- Shin shell of a prosthetic knee. Datum: knee axis; x forward, z up, y left.
- Knee: 25 mm axle, 64 mm long, locked by two M3 screws from above at y = ±29; the head's side washers reach y = ±25.5. Caps snap into 32 mm seats over a 32.8 mm groove. The battery lies in the axle, and its plug, 4 x 2.6 mm, passes from the left seat into the shell. The head bends 125° rearward.
- Stops: head lands on a bumper, 34 x 7 mm, at x = 28, z = -3 when straight, and when bent on a pad 3.5 mm thick, whose back is at x = 21.2, z = -29.5.
- Damper: 34 mm wide, pivots at z = -174 in 16 mm inserts with flanges at y = ±29.6; it leans back to the head.
- Tube: 34 mm, enters from below to z = -184, must be held against turning and be removable.
- Electronics cover on the left wall, M3 screws at (10, -31) and (-12, -101). Charging socket: 7 mm, front, z = -25; its cover's tether has a 2.5 mm peg at z = -41.
- Loads: 5.7 kN between both axes; 213 N·m at the tube.
- Width 90 mm at most. Rain. 5,000 a year, at low cost.

A shell with bosses, ledges and a clamp inside suggests casting: milling would turn most of a 5 kg billet into chips. At 5,000 a year a metal die pays. I use A356 in temper T6, with a sand core for the hollow and 2.8 mm walls.

The back is open above the calf, so damper and head drop in and the knee can fold. Both axes are bored in one set-up, which keeps them parallel. The straight knee lands on a ledge 7 mm thick at its edge and about 11 mm at its root; two ribs under it carry the pad for full bend.

Below, a slit sleeve 27 mm high grips the tube with two M5 pinch screws, and a closed collar above it steadies and stops the tube's end. The sleeve's lugs run up into the rear wall, because a cross cut would leave half a ring to carry the bending. The notches beside them have 5 mm radii, and the slit, which also drains the shell, ends in a 5.5 mm hole.

The part in build123d (millimetres):

```python
"""Frame."""

import math
from collections import namedtuple
from functools import cache
from build123d import *

Drilling = namedtuple("Drilling", "at along d depth tap tap_depth pitch reamed sink", defaults=(0, 0, 0, False, 0))
DOWN = (0, 0, -1)
FORE = (1, 0, 0)
AFT = (-1, 0, 0)
LEFT = (0, 1, 0)
RIGHT = (0, -1, 0)
SIDES = (1, -1)
STANDING, HANGING = (Align.CENTER, Align.CENTER, Align.MIN), (Align.CENTER, Align.CENTER, Align.MAX)
DRILL_POINT = 118
CAST_DRAFT = 3
SLIT = 1.5
KNEE_RANGE = 125
DOME_ABOVE_KNEE = 12  # centre of the knee pyramid's dome
SYSTEM_HEIGHT = 196  # from that centre to the tube's stop
TUBE_STOP = DOME_ABOVE_KNEE - SYSTEM_HEIGHT
M3_SINK = 6.72
RELIEF = 2
LUG_W = 20
TUBE_D = 34
HEAD_W = 50
FORK_R = 7.5
FORK_HEEL = (-30, 8.5)
AXLE_D = 25
AXLE_L = 64
LOCK_Y = 29
THRUST_T = 1.5
THRUST_SINK = 1
THRUST_PLAY = 0.2
THRUST_SEAT = HEAD_W / 2 - THRUST_SINK
CAP_SEAT = 32
CAP_BARB = 0.3
CAP_CATCH = CAP_SEAT + 2 * CAP_BARB + 0.2
FRAME_WALL = 2.8
FRAME_END = -230
FRAME_ROWS = [(FRAME_END, -24, 21.5, -21.5, 21.5, 0, 2.2, 2), (-200, -35, 23, -23, 23, 0, 2.4, 2), (-174, -46, 27, -28, 28, -3, 2.7, 2.2),
              (-145, -55, 31, -32, 32, -7, 2.8, 2.3), (-112, -62, 34, -34, 34, -8, 2.8, 2.4), (-60, -66, 36, -35, 35, -6, 3, 2.5),
              (-20, -67, 37, -35.5, 35.5, -4, 3, 2.6), (28, -68, 37.6, -36.1, 36.1, -4, 3, 2.6)]
FRAME_RIM = [(45, 8), (25, 18), (0, 23), (-19, 20), (-28, 8), (-24, -16), (-21, -42), (-30, -72), (-50, -100), (-72, -120)]
CHEEK_Y, BOSS_Y = 36.6, THRUST_SEAT + THRUST_T + THRUST_PLAY / 2
PIVOT_Z = -174
PIVOT_Y = 29.6
PIVOT_BOSS_Y = 18.5
PIVOT_INSERT_D = 16
Boss = namedtuple("Boss", "z bore d inner outer")
AXLE_BOSS, PIVOT_BOSS = Boss(0, AXLE_D, 38, BOSS_Y, CHEEK_Y), Boss(PIVOT_Z, PIVOT_INSERT_D, 22, PIVOT_BOSS_Y, PIVOT_Y)
LEDGE_BACK, LEDGE_TOP, LEDGE_T, LEDGE_ROOT = 23.2, -5, 7, 12  # the extension stop; the nose meets metal 3.6 degrees past straight
BUMPER_X = 28.2
BUMPER_W = 7
BUMPER_L = 34
BUMPER_SINK = 2.5
STOP_H = 8
STOP_T = 3.5
STOP_SEAT = Vector(FORK_HEEL).rotate(Axis.Z, KNEE_RANGE) + (FORK_R + STOP_T, 0)
BRACE_Y, BRACE_T, BRACE_FOOT = 9, 3.5, -52  # two ribs under the ledge carry the pad for full bend
COLLAR_D, COLLAR_FOOT, COLLAR_TOP, COLLAR_BORE, EYE_ROOM = 41, -191, -180, 28, 21  # steadies and stops the tube's end
NOTCH_X, NOTCH_Z, CLAMP_TOP, CLAMP_LUG = -18, -206, -203, -29  # the tube clamp and its lugs
CLAMP_SCREWS, NOTCH_R = [(-23, -224), (-23, -213)], 5  # tightened to 3 N m; their lugs run up into the rear wall
SLIT_END = Drilling((-44, 0, -185), FORE, 5.5, 9)  # the clamp's slit ends in a hole in that wall, and drains the frame
PORT_PLACE = Pos(37, 0, -25) * Rot(0, 90, 0)  # socket for charging and tuning, in the front wall
PORT_D = 7
TETHER_L = 16
TETHER_PEG = 2.5
LEAD_WAY = Rot(0, 50, 0) * Pos(0, AXLE_L / 2 + 2, 1 - CAP_SEAT / 2) * Rot(135, 0, 0)  # from the left cap's seat into the frame; the battery's plug passes
LEAD_WAY_D = 5.5
LOCK_Z = 20  # the axle's two screws
FRAME_HOLES = [*[Drilling((0, s * LOCK_Y, LOCK_Z), DOWN, 2.5, 11, 3, 9) for s in SIDES], Drilling(Plane(LEAD_WAY).offset(-2).origin, Plane(LEAD_WAY).z_dir, LEAD_WAY_D, 13),
               *[Drilling((PORT_PLACE * Pos(x, 0)).position, AFT, d, 4) for x, d in ((0, PORT_D), (TETHER_L, TETHER_PEG))]]
COVER_SCREWS = [(10, 33.8, -31), (-12, 33.9, -101)]  # their heads, sunk in the frame's wall
COVER_HOLES = [Drilling((x, y + 1, z), RIGHT, 3.4, 7, sink=M3_SINK + 2) for x, y, z in COVER_SCREWS]


def half_section(*corners):
    """Half the section of a round piece about z, from corners (diameter, height) or (diameter, height, chamfer)."""
    points, outline = [Vector(c[0] / 2, c[1]) for c in corners], []
    for k, (corner, point) in enumerate(zip(corners, points)):
        neighbours = (points[k - 1], points[(k + 1) % len(points)])
        outline += [point + (n - point).normalized() * corner[2] for n in neighbours] if len(corner) > 2 else [point]
    with BuildSketch(Plane.XZ) as sketch:
        with BuildLine():
            Polyline(*outline, close=True)
        make_face()
    return sketch.sketch


def drills(holes):
    """What drill, countersink and tap take out."""
    cutters = []
    for hole in holes:
        mouth = hole.tap or hole.d
        corners = [(hole.sink, -0.5), (hole.sink, 0), (mouth, (hole.sink - mouth) / 2)] if hole.sink else [(mouth, -0.5)]
        if hole.tap:
            corners += [(hole.tap, hole.tap_depth), (hole.d, hole.tap_depth)]
        with BuildPart() as cutter:
            revolve(half_section((0, -0.5), *corners, (hole.d, hole.depth), (0, hole.depth + point_length(hole.d))))
        cutters.append(Plane(hole.at, z_dir=hole.along) * cutter.part)
    return cutters


def point_length(d):
    return d / 2 / math.tan(math.radians(DRILL_POINT / 2))


def pinch_holes(places):
    """M5 across a slit lug: clear on the left, tapped on the right."""
    return [hole for x, z in places for hole in (Drilling((x, LUG_W / 2, z), RIGHT, 5.5, LUG_W / 2), Drilling((x, -LUG_W / 2, z), LEFT, 4.2, 14, 5, 12))]


def section(level, x0, x1, y0, y1, widest, full0, full1):
    """One smooth outline of a sculpted form. A fullness of 2 is an ellipse, 4 is nearly square."""
    points, count = [], 24
    for k in range(count):
        angle = (k + 0.5) * math.tau / count
        c, s = -math.cos(angle), -math.sin(angle)
        reach, full = (x1 - widest, full1) if c > 0 else (widest - x0, full0)
        r = (abs(c) ** full + abs(s) ** full) ** (-1 / full)
        points.append(Vector(widest + r * c * reach, (y0 + y1 + r * s * (y1 - y0)) / 2, level))
    return Face(Wire([Edge.make_spline(points, periodic=True, parameters=list(range(count + 1)))]))


def even(rows, count):
    """Rows at even steps, on curves that pass through the given ones and never overshoot them."""
    steps = [math.hypot(b[0] - a[0], max(abs(v - u) for u, v in zip(a[1:5], b[1:5]))) for a, b in zip(rows, rows[1:])]
    rates = [[(v - u) / h for u, v in zip(a, b)] for a, b, h in zip(rows, rows[1:], steps)]
    slopes = [rates[0], *([2 * p * q / (p + q) if p * q > 0 else 0 for p, q in zip(a, b)] for a, b in zip(rates, rates[1:])), rates[-1]]
    for i in range(count):
        s, k = i * sum(steps) / (count - 1), 0
        while k < len(steps) - 1 and s > steps[k]:
            s, k = s - steps[k], k + 1
        t, h = s / steps[k], steps[k]
        yield [(1 + 2 * t) * (1 - t) ** 2 * a + t * (1 - t) ** 2 * h * p + t * t * (3 - 2 * t) * b + t * t * (t - 1) * h * q
               for a, b, p, q in zip(rows[k], rows[k + 1], slopes[k], slopes[k + 1])]


def sections(rows, inset=0, count=50):
    """The outlines of a sculpted form, or of the surface that lies inset inside it."""
    rows = list(even(rows, count))
    rows = [(r[0], *(r[i] + (inset if i % 2 else -inset) * math.hypot(1, (b[i] - a[i]) / (b[0] - a[0])) for i in range(1, 5)), *r[5:])
            for a, r, b in zip(rows[:1] + rows, rows, rows[1:] + rows[-1:])]
    return [section(*r) for r in rows if r[1] + 2 < r[5] < r[2] - 2 and r[3] + 4 < r[4]]


@cache
def frame_form(inset=0):
    with BuildPart() as form:
        loft(sections(FRAME_ROWS, inset))
    return form.part


def frame_openings():
    """Seen from the side: all above the rim."""
    with BuildSketch(Plane.XZ) as sketch:
        with BuildLine():
            Spline(*FRAME_RIM)
            Polyline(FRAME_RIM[-1], (FRAME_RIM[-1][0], 40), (FRAME_RIM[0][0], 40), FRAME_RIM[0])
        make_face()
    return sketch.sketch


def facing_out(y, z):
    return [Plane((0, s * y, z), x_dir=FORE, z_dir=(0, s, 0)) for s in SIDES]


def frame_outside(stock=0):
    with BuildPart() as outside:
        add(frame_form())
        for boss in (AXLE_BOSS, PIVOT_BOSS):
            with Locations(*facing_out(boss.outer + stock, boss.z)):
                Cone(boss.d / 2 + 3.5, (boss.d - stock) / 2, 7 + stock, align=HANGING)
        extrude(frame_openings(), 50, both=True, mode=Mode.SUBTRACT)
        with BuildSketch(*[Plane.XZ.offset(s * LUG_W) for s in SIDES]), Locations((NOTCH_X, NOTCH_Z)):  # a notch on each side of the clamp's lugs
            RectangleRounded(40, 40, NOTCH_R, align=Align.MAX)
        extrude(amount=LUG_W / 2, both=True, mode=Mode.SUBTRACT)
        with BuildSketch(Plane.XZ), Locations((CLAMP_LUG, FRAME_END)):
            Rectangle(-CLAMP_LUG, NOTCH_Z - FRAME_END + 1, align=Align.MIN)
        extrude(amount=LUG_W / 2, both=True, taper=CAST_DRAFT)
    return outside.part


def frame_hollow():
    """The inside as cast, round the bosses of both axes, the braced ledge of both stops, and the tube's clamp and collar."""
    front = FRAME_ROWS[-1][2]
    with BuildPart() as hollow:
        add(frame_form(FRAME_WALL))
        split(bisect_by=Plane.XY.offset(CLAMP_TOP))
        with BuildSketch(Plane.XY.offset(COLLAR_FOOT)):
            Circle(COLLAR_D / 2)
            with Locations((NOTCH_X + 4, 0)):
                Rectangle(2 * COLLAR_D, 2 * COLLAR_D, align=(Align.MIN, Align.CENTER))
        extrude(amount=COLLAR_TOP - COLLAR_FOOT, mode=Mode.SUBTRACT)
        for boss in (AXLE_BOSS, PIVOT_BOSS):
            with Locations(*facing_out(boss.inner, boss.z)):
                Cone(boss.d / 2, boss.d / 2 + 2, boss.outer - boss.inner, align=STANDING, mode=Mode.SUBTRACT)
        with BuildSketch(Plane.XZ):
            Polygon((LEDGE_BACK, LEDGE_TOP), (LEDGE_BACK, LEDGE_TOP - LEDGE_T), (front, LEDGE_TOP - LEDGE_ROOT), (front, LEDGE_TOP), align=None)
        extrude(amount=CHEEK_Y, both=True, mode=Mode.SUBTRACT)
        with BuildSketch(*[Plane.XZ.offset(s * BRACE_Y) for s in SIDES]):
            Polygon((LEDGE_BACK, LEDGE_TOP - LEDGE_T), *[(STOP_SEAT.X, STOP_SEAT.Y + s * STOP_H / 2) for s in SIDES], (front, BRACE_FOOT), (front, LEDGE_TOP - LEDGE_T), align=None)
        extrude(amount=BRACE_T / 2, both=True, mode=Mode.SUBTRACT)
        with Locations((0, 0, FRAME_END)):
            Cylinder(COLLAR_BORE / 2, PIVOT_Z - FRAME_END, align=STANDING)
        with Locations((0, 0, TUBE_STOP - 1)):
            Box(EYE_ROOM, 2 * PIVOT_BOSS_Y, PIVOT_Z - TUBE_STOP, align=STANDING)  # room for the damper's eye
    return hollow.part


end = AXLE_L / 2
with BuildPart() as frame:
    add(frame_outside())
    add(frame_hollow(), mode=Mode.SUBTRACT)
    for boss in (AXLE_BOSS, PIVOT_BOSS):
        with Locations(Plane.XZ), Locations((0, boss.z)):
            Hole(boss.bore / 2)
    for side in facing_out(0, 0):  # the caps' seats
        revolve(side * half_section((0, end - 0.4), (AXLE_D, end - 0.4), (AXLE_D + 0.8, end), (CAP_CATCH, end), (CAP_CATCH, end + RELIEF), (CAP_SEAT, end + RELIEF),
                                    (CAP_SEAT, CHEEK_Y - 0.5), (CAP_SEAT + 1, CHEEK_Y), (0, CHEEK_Y)), Axis.Y, mode=Mode.SUBTRACT)
    revolve(half_section((0, FRAME_END), (TUBE_D + 1, FRAME_END), (TUBE_D, FRAME_END + 0.5), (TUBE_D, TUBE_STOP), (0, TUBE_STOP)), mode=Mode.SUBTRACT)
    with BuildSketch(Plane.XY.offset(LEDGE_TOP)), Locations((BUMPER_X, 0)):
        SlotOverall(BUMPER_L, BUMPER_W, rotation=90)
    extrude(amount=-BUMPER_SINK, mode=Mode.SUBTRACT)
    for front, top in ((0, CLAMP_TOP), (CLAMP_LUG, SLIT_END.at[2])):  # the slit leaves the collar whole
        with Locations((front, 0, FRAME_END)):
            Box(COLLAR_D, SLIT, top - FRAME_END, align=(Align.MAX, Align.CENTER, Align.MIN), mode=Mode.SUBTRACT)
    for cutter in drills([*FRAME_HOLES, *COVER_HOLES, *pinch_holes(CLAMP_SCREWS), SLIT_END]):
        add(cutter, mode=Mode.SUBTRACT)

result = frame.part
```
